A tool on a press cylinder's M95 x 2 rod thread must not work loose under 300 kN of push and 127 kN of pull. The nut that locks it shares the thread with the tool: of the 120 mm from the tip to a collar 140 mm across, 90 mm has to stay free. Users set it by hand with a hook spanner, often beside other machinery, and may move it many times. Plan for 120 a year.

Free thread and collar leave 30 mm, and the nut fills it. The outside is 140 mm, flush with the collar, so nothing stands out. It leaves a ring 22.5 mm thick, enough for slots and screws. The nut is turned from 42CrMo4, threaded and blackened.

Four hook slots, 14 mm wide and 6 mm deep, let the spanner take a new grip every quarter turn. Their inner corners have a radius of 3.2 mm, which a milling cutter leaves anyway and which spares the corner under the spanner's pull.

Jamming alone can loosen when the load keeps reversing, so three M12 set screws, 120 degrees apart, press on the thread as well. Brass tips keep them from marking it, since the nut gets moved. Hands touch this piece, so its rims have 1.5 mm chamfers and tumbling breaks the edges of slots and holes.

CAD program (FreeCAD, mm):

```python
"""Rod locknut."""

from math import cos, radians, sin

import FreeCAD as App
import Part
from FreeCAD import Vector

ROD_D = 140
END_THREAD = 95
LOCKNUT_T, HOOK_W, HOOK_DEPTH, HOOK_START = 30, 14, 6, 30
HOOK_R = 3.2  # the hook slots' corners are round
LOCK_SCREW = 12


def polar(radius, angle):
    return radius * cos(radians(angle)), radius * sin(radians(angle))


LOCK_ANGLES = [HOOK_START + 120 * k for k in range(3)]


def ring(outer, inner, length, edge=0.5):
    """A plain ring with broken edges."""
    body = Part.makeCylinder(outer / 2, length).cut(Part.makeCylinder(inner / 2, length))
    return body.makeChamfer(edge, [e for e in body.Edges if isinstance(e.Curve, Part.Circle)])


# The seam of the ring lies in a hook slot, so that it splits no outside face
nut = ring(ROD_D, END_THREAD, LOCKNUT_T, 1.5).rotated(Vector(0, 0, 0), Vector(0, 0, 1), HOOK_START + 90)

slot = Part.makeBox(2 * HOOK_DEPTH, HOOK_W, LOCKNUT_T, Vector(ROD_D / 2 - HOOK_DEPTH, -HOOK_W / 2, 0))
slot = slot.makeFillet(HOOK_R, [e for e in slot.Edges if e.BoundBox.ZLength > LOCKNUT_T / 2])
slots = [slot.rotated(Vector(0, 0, 0), Vector(0, 0, 1), HOOK_START + 90 * k) for k in range(4)]

holes = [
    Part.makeCylinder(
        LOCK_SCREW / 2,
        ROD_D / 4,
        Vector(*polar(ROD_D / 2, angle), LOCKNUT_T / 2),
        Vector(*polar(-1, angle), 0),
    )
    for angle in LOCK_ANGLES
]

for tool in slots + holes:
    nut = nut.cut(tool)

result = nut
Part.show(result)
```
